A spring balancer helps to lift a robot's lower arm. Its rod joins an eye on the arm to a plate behind two nested compression springs, and pulls as they push the plate away.

Distances run along the rod from the eye's end face, with the arm upright.
- The springs' fixed seat is at 105 mm. They are 490 mm long when free and give 116 N/mm together.
- They must pull 7 kN here.
- As the arm comes down to level, the rod is drawn out by 185 mm.
- Two plain bushes lined with PTFE, of 40 mm bore, guide it from 79 mm before the seat to 39 mm behind it.
- The eye is 40 mm thick. The plate has a 40.4 mm socket for the rod and a 22 mm hole behind it. The socket's floor is level with the face that the springs push on.
- Both ends must come apart for service.
- Dusty halls, two shifts a day; 400 a year.

For 7 kN the springs must be squeezed by 7,000 / 116 = 60 mm, to 430. With the 105 mm in front of their seat, that makes 535 mm; the rod has 536. Drawn out by another 185 mm, they pull (60 + 185) × 116 = 28 kN, which is the rod's design load.

The bushes ask for a hard, smooth 40 mm surface. Ground, hardened shafting is sold that way, so the rod is sawn to length, chamfered 0.5 mm and, but for two flats, left alone outside.

Each end has an M20 thread, 40 mm deep, in the softer core: one for a stud into the eye, one for a screw through the plate. An M20 thread has 245 mm² of stress area, so the fastener sees 28,000 / 245 = 114 MPa. The ring of rod round the thread has 895 mm² where the flats are, and sees about 31. No head or shoulder is needed, so the rod slides through its bushes from either end.

On a rod that is smooth all over, nothing would hold it while its M20 fasteners are turned with some 400 N m, and its ends couldn't be relied on to come apart. So it has two flats for a spanner at the eye's end, 36 mm across and 20 mm long, cut with carbide as the skin is hard. The bushes begin at 105 - 79 = 26 mm, and never run on them in work. The flats do pass through the PTFE when the rod is put in or taken out, so the steps that they end in are rounded, and their long edges are stoned.

Taking it apart is still dangerous. Slack springs hold the plate 490 mm behind their seat, and the rod's front end then lies only 536 - 490 = 46 mm before it, 33 mm inside the bushes. So the eye must be undone while the springs still push with at least 33 × 116 = 3.8 kN, and the rod would shoot back. The drum that houses the springs leaves the plate less than 20 mm of way behind it, and would keep them squeezed. Off the arm, the plate would land on the drum before the eye met the bushes' housing, and the drum's screws would hold back at least (60 - 20) × 116 = 4.6 kN. So the writer of the service instructions is asked to begin with the arm upright, and to have a split sleeve put round the rod that fills the gap between the eye and that housing. Through it the eye holds the springs while the balancer is taken off the arm, and then the drum off the balancer. Next comes a press of at least 8 kN. It pushes the plate in until the sleeve is loose and can be taken away, which bares the flats for the spanner, holds it there until the eye is off, and then eases it back by 60 mm. The plate's screw is undone last, with the rod out of its bushes.

The model, in FreeCAD:

```python
"""Balancer rod."""

import math
import FreeCAD as App
import Part
from FreeCAD import Vector

PITCH = {20: 2.5}
TAP_DRILL = {20: 17.5}


def turned(profile):
    """The half section (r, z), revolved about the z axis."""
    points = [Vector(r, 0, z) for r, z in profile]
    face = Part.Face(Part.makePolygon(points + points[:1]))
    return face.revolve(Vector(0, 0, 0), Vector(0, 0, 1), 360)


def tapped_hole(d, depth, point=140):  # point: the drill's angle
    """A tapped blind hole, down from the origin."""
    r, pilot = d / 2, TAP_DRILL[d] / 2
    # The depth of the drilled hole at full diameter.
    drilled = depth + 3 * PITCH[d]
    tip = pilot / math.tan(math.radians(point / 2))
    return turned([(0, 0), (r, 0), (r, -depth), (pilot, -depth), (pilot, -drilled), (0, -drilled - tip)])


def spanner_flats(d, across, length):
    """Two flats for a spanner, at a rod's lower end. The steps that they end in are rounded; their long edges are stoned."""
    r, half = d / 2 + 0.2, across / 2
    rounding = 1.5
    a = Vector(0, 0, length)
    b = Vector(0, r - rounding, length)
    c = Vector(0, r, length + rounding)
    e = Vector(0, r, length + 5)
    f = Vector(0, 0, length + 5)
    k = rounding * math.sqrt(0.5)
    middle = Vector(0, r - rounding + k, length + rounding - k)
    section = Part.Wire([
        Part.makeLine(a, b),
        Part.Arc(b, middle, c).toShape(),
        Part.makeLine(c, e),
        Part.makeLine(e, f),
        Part.makeLine(f, a),
    ])
    rest = Part.Face(section).revolve(Vector(0, 0, 0), Vector(0, 0, 1), 360)
    return [Part.makeBox(5, d + 2, length + 2, Vector(x, -d / 2 - 1, -1)).cut(rest) for x in (half, -half - 5)]


BALANCER_ROD_D, BALANCER_ROD = 40, 536
SHAFT_LEAD = 0.5


def shaft_profile(d, length):
    r, c = d / 2, SHAFT_LEAD
    return [(0, 0), (r - c, 0), (r, c), (r, length - c), (r - c, length), (0, length)]


hole = tapped_hole(20, 40)
cuts = [
    hole.rotated(Vector(0, 0, 0), Vector(1, 0, 0), 180),  # stud of the eye
    hole.translated(Vector(0, 0, BALANCER_ROD)),  # screw of the spring plate
    *spanner_flats(BALANCER_ROD_D, 36, 20),  # the bushes begin at 26
]

piece = turned(shaft_profile(BALANCER_ROD_D, BALANCER_ROD))
for tool in cuts:
    piece = piece.cut(tool)

result = piece.removeSplitter()
Part.show(result)
```
